This part guides the flux of the electromagnet that pulls a levitated pump rotor downward, and it also carries the sensors that watch the shaft's end. From its pole face as datum, a 62 mm steel disc spins 0.5 mm above, and a 22 mm nut on the shaft reaches 16.5 mm down; an inductive sensor on the axis, 8 mm across, and a speed pickup at 8 mm radius, 4 mm across, both 5 mm long above their collars, must end 0.8 mm short of the nut. The coil measures 36.4 to 55.6 mm in diameter and 12.5 mm in height, a 76 mm distance ring above takes the pull of at most 600 N, four M3 screws at 35 mm radius come up from below into the part beyond that ring, and a small circuit board with two M3 holes 36 mm apart and an M4 earth screw go underneath. The cup sits in vacuum under nitrogen, with chlorine when the purge is off; 600 a year.

The sensors set the height. Their collars rest on the underside, so it lies 16.5 + 0.8 + 5 = 22.3 mm below the pole face, and the gap to the nut needs no adjusting.

A 26 mm bore gives the nut 2 mm of clearance all round. It ends in a 4 mm floor with one hole for each sensor, and 1.9 mm of steel stays between the two holes.

Round the bore lies the coil pocket, 13 mm deep, between an inner pole 5 mm thick and a 10 mm outer wall. The wall is wide enough to face the disc at its inner edge and to hold the four screw holes farther out. Under the pocket 9.3 mm of iron closes the magnetic path and takes the threads for the circuit board. A 5 mm channel through the wall lets the coil's leads out.

The material is S235, a low-carbon steel that carries flux well. It is turned from bar, drilled, milled for the lead channel, and nickel-plated against chlorine.

CAD program (FreeCAD, mm):

```python
"""Lower cup."""

import FreeCAD as App
import Part
from FreeCAD import Vector
import math

PITCH = {3: 0.5, 4: 0.7, 5: 0.8, 6: 1, 8: 1.25, 10: 1.5}
CLEAR = {3: 3.4, 4: 4.5, 5: 5.5, 6: 6.6, 8: 9, 10: 11}
PLAY, EDGE = 0.05, 0.5  # added to a sensor hole's radius, chamfer
THRUST_GAP = 0.5
CUP_R = 38
CUP_BORE_R = 13
TIE_BOLTS = (3, 35, 4, 45)  # m, r, n, start
LEAD_NOTCH = 5
POCKET_R, POCKET_W, POCKET_H = 18, 10, 13
NUT_H = 17
PIN_R = 8
CELL_D = 8
PICKUP_D = 4
CELL_L = 5
CELL_GAP = 0.8
CUP_FLOOR = 4
LOWER_CUP_H = NUT_H + CELL_GAP + CELL_L - THRUST_GAP
BOARD_X = 20
BOARD_HOLES = 36
FRAME_EARTH_R = 33


def circle_of(r, n, start):
    angles = [math.radians(start + 360 * i / n) for i in range(n)]
    return [(r * math.cos(a), r * math.sin(a)) for a in angles]


def ring(inner, outer, height, z):
    base = Vector(0, 0, z)
    return Part.makeCylinder(outer, height, base).cut(Part.makeCylinder(inner, height, base))


def hole(x, y, radius):
    """Drill through the whole cup."""
    return Part.makeCylinder(radius, LOWER_CUP_H + 2, Vector(x, y, -LOWER_CUP_H - 1))


def tap(places, m, depth):
    """Blind threads, drilled two pitches deeper."""
    drills = []
    for x, y in places:
        base = Vector(x, y, -LOWER_CUP_H)
        drills.append(Part.makeCylinder(m / 2, depth, base))
        drills.append(Part.makeCylinder((m - PITCH[m]) / 2, depth + 2 * PITCH[m], base))
    return drills


BOARD_THREAD = 4.5
EARTH_THREAD = 8


def coil_pocket():
    length = 2 * (CUP_R - POCKET_R) - POCKET_W
    notch = Part.makeBox(length, LEAD_NOTCH, LEAD_NOTCH,
                         Vector(-CUP_R - length / 2, -LEAD_NOTCH / 2, -LEAD_NOTCH))
    return [ring(POCKET_R, POCKET_R + POCKET_W, POCKET_H, -POCKET_H), notch]


def lower_cup_body():
    floor = CUP_FLOOR - LOWER_CUP_H
    body = Part.makeCylinder(CUP_R, LOWER_CUP_H, Vector(0, 0, -LOWER_CUP_H))
    body = body.makeChamfer(EDGE, [e for e in body.Edges if isinstance(e.Curve, Part.Circle)])
    return body.cut(Part.makeCylinder(CUP_BORE_R, -floor, Vector(0, 0, floor)))


BOARD_PLACES = [(BOARD_X, y) for y in (-BOARD_HOLES / 2, BOARD_HOLES / 2)]

cuts = coil_pocket()
m, r, n, start = TIE_BOLTS
cuts += [hole(x, y, CLEAR[m] / 2) for x, y in circle_of(r, n, start)]
cuts.append(hole(0, 0, CELL_D / 2 + PLAY))
cuts.append(hole(-PIN_R, 0, PICKUP_D / 2 + PLAY))
cuts += tap(BOARD_PLACES, 3, BOARD_THREAD)
cuts += tap([(0, FRAME_EARTH_R)], 4, EARTH_THREAD)

cup = lower_cup_body()
for tool in cuts:
    cup = cup.cut(tool)

result = cup.removeSplitter()
Part.show(result)
```
